- Holds burning charcoal above a water bath inside the painted aluminium bowl of a tabletop grill. It feeds the coals with air from below and lifts out cold, by hand.
- Datum: the bowl's axis and its inside floor.
- Floor: flat from radius 72 to 89 mm. Inside that, a raised middle 15 mm high with a 56 degree flank.
- Water stands at 48 mm and overflows at 63 mm. The grate must stay above that.
- Wall: inside radius 118.8 mm at 126 mm up. Keep 5 mm away, since the paint is good for 250 °C.
- It goes in through a 238 mm opening. The cooking net rests at 130 mm.
- Charcoal: 1 litre or more, 5 N. The fire side reaches 500 to 600 °C.
- It must not rock, and must stand on a 10 degree slope.
- The foundry's moulding boxes part only on a flat plane.
- Quantity: 20,000 a year.

Fire on one side and water below call for a thick wall that won't scale away, so this is grey iron with a 4 mm wall, enamelled. It is cast legs up in green sand and parted at the flat rim. The sides slope about 10 degrees and the legs have 1 degree of draft, so the pattern draws.

Three legs can't rock. Each is a 36 degree arc, 4.5 mm thick at the foot and set at radius 74 mm, just outside the raised middle, which centres them. They put the grate's underside at 70 mm, 7 mm above the overflow. The tipping line is 55 mm from the axis, enough for about 33 degrees.

The hollow holds about 1.3 litres. Twelve slots, 8 mm wide, let air in from below. The flange is 220 mm across, 8.8 mm clear of the wall, and its top at 126 mm stays under the net. Two notches, 9.5 mm deep, open that gap to 18 mm for fingers.

The part in FreeCAD (millimetres):

```python
"""Fire bowl."""

import math

import FreeCAD as App
import Part
from FreeCAD import Vector

FIRE_D, FIRE_H, NECK_R, NECK_Z, NECK_FILLET = 220, 126, 96, 123, 3
LIP_W, LIP_H, LIP_TAPER = 2, 4.5, 0.3  # the lip's height and draft
NOTCH_R, NOTCH_DEPTH = 30, 9.5  # finger notches in the flange, front and back
GRATE_R, GRATE_Z, FIRE_FILLET = 87, 74, 30  # the vents overflow before the water reaches the grate
IRON, IRON_CORNER, DRAFT = 4, 3.5, 1.5  # the wall, and its offset at the slanting corners
SLOTS, SLOT_W, SLOT_FROM, SLOT_TO = 12, 8, 22, 62  # air slots of the grate
LEGS, LEG_CIRCLE_R, LEG_ARC, LEG_T = 3, 74, 36, 4.5  # broad curved legs, which stand in the water round the boss
LEG_DRAFT, LEG_FILLET, LEG_EDGE = 1, 3, 1.2

ORIGIN, UP = Vector(0, 0, 0), Vector(0, 0, 1)


def half_section(points, radii):
    """Closed outline from the axis outwards, with its second and third corners rounded."""
    corners = [Vector(x, 0, z) for x, z in points]
    edges = []
    start = corners[0]
    for i, radius in enumerate(radii, 1):
        corner = corners[i]
        back = (corners[i - 1] - corner).normalize()
        ahead = (corners[i + 1] - corner).normalize()
        half_angle = back.getAngle(ahead) / 2
        reach = radius / math.tan(half_angle)
        arc_start, arc_end = corner + back * reach, corner + ahead * reach
        middle = corner + (back + ahead).normalize() * (radius / math.sin(half_angle) - radius)
        edges.append(Part.LineSegment(start, arc_start).toShape())
        edges.append(Part.Arc(arc_start, middle, arc_end).toShape())
        start = arc_end
    edges += Part.makePolygon([start, *corners[3:], corners[0]]).Edges
    return Part.Face(Part.Wire(edges))


def fire_hollow():
    """Half section of the room for the charcoal, out to the lip of the dished flange."""
    lip = (FIRE_D / 2 - LIP_W, FIRE_H)
    return half_section(
        [(0, GRATE_Z), (GRATE_R, GRATE_Z), (NECK_R, NECK_Z), lip, (0, FIRE_H)],
        [FIRE_FILLET, NECK_FILLET + IRON],
    )


under, lip = GRATE_Z - IRON, (FIRE_D / 2 - LIP_TAPER, FIRE_H - LIP_H)
outside = half_section(
    [
        (0, under),
        (GRATE_R + IRON_CORNER, under),
        (NECK_R + IRON_CORNER, NECK_Z - IRON_CORNER),
        lip,
        (FIRE_D / 2, FIRE_H),
        (0, FIRE_H),
    ],
    [FIRE_FILLET + IRON, NECK_FILLET],
)
fire = outside.revolve(ORIGIN, UP, 360)

# each leg is a drafted section swung round the bowl's axis, with a half cone at either end
leg_h = GRATE_Z + FIRE_FILLET
foot_t, root_t = LEG_T / 2, LEG_T / 2 + leg_h * math.tan(math.radians(LEG_DRAFT))
leg_section = Part.makePolygon(
    [
        Vector(LEG_CIRCLE_R - foot_t, 0, 0),
        Vector(LEG_CIRCLE_R + foot_t, 0, 0),
        Vector(LEG_CIRCLE_R + root_t, 0, leg_h),
        Vector(LEG_CIRCLE_R - root_t, 0, leg_h),
        Vector(LEG_CIRCLE_R - foot_t, 0, 0),
    ]
)
leg = Part.Face(leg_section).revolve(ORIGIN, UP, LEG_ARC)
leg_centre = Vector(LEG_CIRCLE_R, 0, 0)
end = Part.makeCone(foot_t, root_t, leg_h, leg_centre, UP, 180)
leg = leg.fuse([end.rotated(leg_centre, UP, 180), end.rotated(ORIGIN, UP, LEG_ARC)])
legs = [leg.rotated(ORIGIN, UP, 90 - LEG_ARC / 2 + i * 360 / LEGS) for i in range(LEGS)]
fire = fire.fuse(legs).removeSplitter()

# the roots of the legs lie on the rounded underside, just above its flat
roots = [e for e in fire.Edges if under + 0.5 < e.CenterOfMass.z < GRATE_Z]
fire = fire.makeFillet(LEG_FILLET, roots)
feet = [e for e in fire.Edges if e.CenterOfMass.z < 0.01]
fire = fire.makeFillet(LEG_EDGE, feet)

fire = fire.cut(fire_hollow().revolve(ORIGIN, UP, 360))

slot_r = SLOT_W / 2
slot_top_r = slot_r - FIRE_FILLET * math.tan(math.radians(DRAFT))
slot_start = Vector(SLOT_FROM + slot_r, 0, under)
slot_end = Vector(SLOT_TO - slot_r, 0, under)
slot_section = Part.makePolygon(
    [
        slot_start + Vector(0, -slot_r, 0),
        slot_start + Vector(0, slot_r, 0),
        slot_start + Vector(0, slot_top_r, FIRE_FILLET),
        slot_start + Vector(0, -slot_top_r, FIRE_FILLET),
        slot_start + Vector(0, -slot_r, 0),
    ]
)
slot = Part.Face(slot_section).extrude(slot_end - slot_start)
slot = slot.fuse(
    [
        Part.makeCone(slot_r, slot_top_r, FIRE_FILLET, slot_start, UP, 180).rotated(slot_start, UP, 90),
        Part.makeCone(slot_r, slot_top_r, FIRE_FILLET, slot_end, UP, 180).rotated(slot_end, UP, -90),
    ]
)
slots = [slot.rotated(ORIGIN, UP, (i + 0.5) * 360 / SLOTS) for i in range(SLOTS)]
fire = fire.cut(slots)

notch_y = FIRE_D / 2 - NOTCH_DEPTH + NOTCH_R
notch_low_r = NOTCH_R + FIRE_FILLET * math.tan(math.radians(DRAFT))
notches = [
    Part.makeCone(NOTCH_R, notch_low_r, FIRE_FILLET, Vector(0, y, FIRE_H), Vector(0, 0, -1))
    for y in (notch_y, -notch_y)
]
fire = fire.cut(notches).removeSplitter()

result = fire
Part.show(result)
```
